This is the lower half of the hand grip for a seven-pole mains plug, 2,000 a year. Both halves meet in the plug's middle plane.

Distances run back from the plug's face along the centreline, which turns 37° in that plane, at 60 mm radius from 99 mm on.

- Contact carrier: neck 46.7 mm across; flange 49.3 mm, from 49 to 51.5 mm. Both have a flat on the outside of the bend, 16.3 and 17.6 mm from the middle. A 1 mm rubber seal sits against its shoulder at 45.2 mm and needs 0.8 mm. The contacts' retainer also ends at 51.5 mm, in a ring 39 mm inside; back it against 100 N of insertion.
- Cable: 12 mm, squeezed to 9.6 mm at 171 mm by a clamp with screws 23 mm apart. It takes all pull.
- Rubber boot: 33.6 mm neck in the tail, which ends at 198 mm.
- Upper half: five 2.9 × 13 mm screws, heads 4 mm above the joint; seam groove 1.2 mm wide, 1.65 mm deep.
- Soft grip layer, 1.2 mm thick, moulded on.

Live parts are potted, so damp inside is harmless. Falls of 0.5 m, −10 to 40 °C.

A core could not be drawn out of a bent tube, so the grip is split in the plane of the bend and each half leaves its mould straight.

The front wall runs from 46 to 49 mm. It fits between the carrier's shoulder and flange, which locks the carrier lengthwise and leaves the seal its 0.8 mm. A rib just behind the carrier reaches in to 19.4 mm radius, far enough to catch the retainer's ring and pass the insertion force into the shell.

At 171 mm a saddle supports the cable 4.8 mm below the joint, half of the clamped 9.6 mm. Bosses on both sides take the clamp's screws, so a pull on the lead goes into the shell. Five more bosses hold the upper half, whose screws bite 13 − 4 = 9 mm deep.

The grip narrows to about 40 mm across in the bend, where the hand closes. Walls are 3 mm, with 1.8 mm under the soft layer. A tongue 0.9 mm wide and 1.5 mm high aligns the seams.

Flame-retardant PA6, injection moulded, is tough enough for falls and holds the screws; the soft layer is a second shot.

The part in build123d (millimetres):

```python
"""Lower shell."""

from functools import cache
from math import cos, degrees, radians, sin
from build123d import *

SIDES = (-1, 1)
BOSS_D = 6.5
PILOT = 2.3
NOSE_D = 50.7
NOSE_FLAT = 18.3
SHELL_START, CARRIER_END, SHELL_END, SHELL_T, INLAY_T = 46, 51.5, 198, 3, 1.2
NECK = -2
FLANGE = -0.7
BEND_AT, BEND_R, BEND = 99, 60, 37
SHELL_RADII = [28.1, 28.2, 28.2, 28, 27.4, 26.2, 24.6, 23.1, 21.8, 20.7, 20.1, 20.2, 20.8, 21.6, 22.6, 23.6, 24.3, 24.7, 24.9, 24.8]  # at even steps along the spine
SHELL_FLAT = 21.5
SHELL_SCREWS = [(78, -22), (80, 17.5), (156, -17), (185, -19.5), (185, 19.5)]
INLAY = [(-154, -30), (-123, -24.5), (-107, -14.5), (-101, 14), (-101, 40), (-175, 20), (-157, -12)]
CLAMP_AT = 171
CLAMP_SCREW = 11.5
JAW_R = 6.8
JAW_GAP = 9.6
BOOT_NECK = 32
UP = (Align.CENTER, Align.CENTER, Align.MIN)


def along_bend(s, start, radius, angle):
    """The place s along a line that runs toward -x and then bends toward -y."""
    arc = min(max(s - start, 0), radius * radians(angle))
    return Pos(-start, -radius) * Rot(0, 0, degrees(arc / radius)) * Pos(start + arc - s, radius)


def spine(s):
    return along_bend(s, BEND_AT, BEND_R, BEND)


def pin_hole(d, length):
    return Cylinder(d / 2, length, rotation=(0, 90, 0), mode=Mode.SUBTRACT)


def turned(*profile):
    """A solid of revolution about z from (radius, z) corners."""
    with BuildPart() as solid:
        with BuildSketch(Plane.XZ):
            Polygon(*profile, align=None)
        revolve(axis=Axis.Z)
    return solid.part


def behind(depth):
    """The plane that lies so far behind the plug's face."""
    return Plane.YZ.offset(-depth)


def keyed(out, lean=0):
    """The nose's outline, grown by out; lean drafts the flat to both sides."""
    with BuildSketch() as outline:
        Circle(NOSE_D / 2 + out)
        for s in SIDES:
            split(bisect_by=Plane.YZ.rotated((0, 0, s * lean)).offset(NOSE_FLAT + out), keep=Keep.BOTTOM)
        fillet(vertices().filter_by(lambda v: abs(v.Y) > 1), 8 + out)
    return outline.sketch


@cache
def grip(wall=0):
    """Half of the plug's handle; with a wall, what lies that far under its skin, running past the ends and the parting."""
    sections = []
    past, over = (4, 0.5) if wall else (0, 0)
    angles = [radians(-past + k * (180 + 2 * past) / 18) for k in range(19)]
    for k, radius in enumerate(SHELL_RADII):
        s = SHELL_START - over + k * (SHELL_END - SHELL_START + 2 * over) / (len(SHELL_RADII) - 1)
        flat = SHELL_FLAT + (k / 4) ** 2
        reach = [((radius - wall) ** -20 + (max(cos(a - radians(2)), 0) / (flat - wall)) ** 20) ** -0.05 for a in angles]
        points = [(spine(s) * Pos(0, r * cos(a), r * sin(a))).position for r, a in zip(reach, angles)]
        sections.append(Wire([Edge.make_spline(points, parameters=list(range(19))), Edge.make_line(points[-1], points[0])]))
    return Solid.make_loft(sections)


def inlay_field():
    with BuildPart() as field:
        with BuildSketch(Plane.XY.offset(-3)):
            Polygon(*INLAY, align=None)
            fillet(vertices(), 7)
        extrude(amount=35)
    return field.part


SHELL_BOSSES = [spine(s) * Pos(0, across) for s, across in SHELL_SCREWS]
CLAMP_BOSSES = [spine(CLAMP_AT) * Pos(0, s * CLAMP_SCREW) for s in SIDES]


def shell(fittings, recessed):
    """A half shell with its ribs and the given bosses."""
    with BuildPart() as room:
        add(grip(SHELL_T))
        for s, thick in ((SHELL_START, 2 * SHELL_T), (CARRIER_END + 1.5, 2.2), (SHELL_END, 2 * SHELL_T)):  # end walls, and the rib behind the carrier
            with BuildSketch(spine(s) * Pos(0, 0, -3)):
                Rectangle(thick, 70)
            extrude(amount=35, taper=-0.7, mode=Mode.SUBTRACT)
        add(fittings, mode=Mode.SUBTRACT)
    with BuildPart() as half:
        add(grip())
        if recessed:
            add(inlay_field() - grip(INLAY_T), mode=Mode.SUBTRACT)
        add(room.part, mode=Mode.SUBTRACT)
        for out, start, end in ((NECK + 0.1, SHELL_START - 1, CARRIER_END), (FLANGE + 0.1, SHELL_START + SHELL_T, CARRIER_END + 0.1), (-6, CARRIER_END, CARRIER_END + 4)):
            with BuildSketch(behind(start)):
                add(keyed(out, 1))
            extrude(amount=start - end, mode=Mode.SUBTRACT)
        with Locations(spine(SHELL_END)):
            pin_hole(BOOT_NECK, 2 * SHELL_T + 2)
        with Locations(spine(SHELL_END) * Rot(0, 90, 0)):  # drafted tail face with an eased edge
            add(turned((15, -0.5), (26, -0.5), (26, 3.5), (23, 0.8), (15, 0.05)), mode=Mode.SUBTRACT)
    return half.part


def tongue(play):
    """Along both seams of the shells; with play, its groove."""
    with BuildPart() as band:
        with BuildSketch():
            add(grip(SHELL_T - 1 - play).intersect(Plane.XY))
            add(grip(SHELL_T - 0.1 + play).intersect(Plane.XY), mode=Mode.SUBTRACT)
            with Locations(spine(SHELL_START), spine(SHELL_END)):
                Rectangle(5 - 2 * play, 70, mode=Mode.SUBTRACT)
        extrude(amount=1.5 + play)
    return band.part


recessed = True

with BuildPart() as bosses:
    with Locations(*[place * Pos(0, 0, -3) for place in SHELL_BOSSES + CLAMP_BOSSES]):
        Cone(BOSS_D / 2 - 0.2, BOSS_D / 2 + 0.2, 30, align=UP)
    with BuildSketch(spine(CLAMP_AT) * Pos(0, 0, -3)):  # cable saddle
        Rectangle(2.4, 2 * CLAMP_SCREW)
    extrude(amount=30, taper=-0.7)
    with Locations(spine(CLAMP_AT) * Pos(0, 0, JAW_GAP / 2 - JAW_R)):
        pin_hole(2 * JAW_R, 8)
with BuildPart() as half:
    add(shell(bosses.part, recessed))
    with BuildPart(mode=Mode.SUBTRACT):
        with Locations(*SHELL_BOSSES, *CLAMP_BOSSES):
            Cone(PILOT / 2 + 0.08, PILOT / 2 - 0.2, 26, align=UP)
        add(grip(2), mode=Mode.INTERSECT)

result = half.part.mirror(Plane.XY) + tongue(0)
```
